- Sets the height of a magnetic encoder's reader above its floor, so that the gap to the magnet rings comes to 0.4 mm. Needed height: 0.1 to 1 mm, in steps of 0.05.
- The reader is 30.8 mm across and lies in a 31.6 mm pocket. Two M2 screws hold it, 13 mm from the axis, at -2° and 62°.
- Its 1.2 mm lead, with a plug already fitted, goes down through the floor 13.6 mm from the axis, at 30°.
- In the larger of two joint sizes it also keeps a 15 x 21 x 4 mm ball bearing in its seat, touching the outer ring only. A 15 mm tube turns in the middle.
- 1,400 a year, over all heights.

The height varies from joint to joint, so I make a flat part whose outline never changes and choose the sheet. Laser-cut 304 stainless shim stock does that with one program for every thickness; 0.5 mm is the nominal one.

The outside matches the reader at 30.8 mm. The 19 mm bore reaches 1 mm over the bearing's outer ring, yet stays clear of the inner ring and the tube. Two 2.4 mm holes let the reader's own screws clamp the shim.

A closed ring would have to be threaded over the lead's plug. I cut a 3.5 mm gap at 30° instead, so the shim slides round the lead from the side and can be changed after measuring.

CAD program (FreeCAD, mm):

```python
"""Reader shim. An open ring under the encoders' reader, with its gap at the lead; it is cut in each of its thicknesses."""

import math
import FreeCAD as App
import Part
from FreeCAD import Vector

CLEAR = {2: 2.4, 3: 3.4, 4: 4.5, 5: 5.5, 8: 9}
BALL_BEARINGS = {"6805": (25, 37, 7), "6803": (17, 26, 5), "6704": (20, 27, 4), "6702": (15, 21, 4), "6700": (10, 15, 4)}
ENCODER_RADIUS = 15
ENCODER_SHIM = 0.5  # chosen from 0.1 to 1 in steps of 0.05, to set the reader's gap to 0.4
READER_SCREW_RADIUS = 13
READER_ANGLE = 30
READER_SPREAD = 32
ENCODER_WINDOW = (9, 3.5)
ENCODER_LEAD_RADIUS = 13.6

tube = BALL_BEARINGS["6702"][0] / 2


def polar(radius, angle):
    return Vector(radius * math.cos(math.radians(angle)), radius * math.sin(math.radians(angle)), 0)


def reader_window(z):
    return App.Placement(polar(ENCODER_LEAD_RADIUS, READER_ANGLE) + Vector(0, 0, z), App.Rotation(Vector(0, 0, 1), READER_ANGLE))


def reader_screws():
    return [polar(READER_SCREW_RADIUS, READER_ANGLE + side * READER_SPREAD) for side in (-1, 1)]


window = Part.makeBox(ENCODER_RADIUS, ENCODER_WINDOW[1], ENCODER_SHIM + 2, Vector(-ENCODER_RADIUS / 2, -ENCODER_WINDOW[1] / 2, 0))
window.Placement = reader_window(-1)

shim = Part.makeCylinder(ENCODER_RADIUS + 0.4, ENCODER_SHIM)
shim = shim.cut(Part.makeCylinder(tube + 2, ENCODER_SHIM + 2, Vector(0, 0, -1)))
for screw in reader_screws():
    shim = shim.cut(Part.makeCylinder(CLEAR[2] / 2, ENCODER_SHIM + 2, screw - Vector(0, 0, 1)))
shim = shim.cut(window)

result = shim.removeSplitter()
Part.show(result)
```
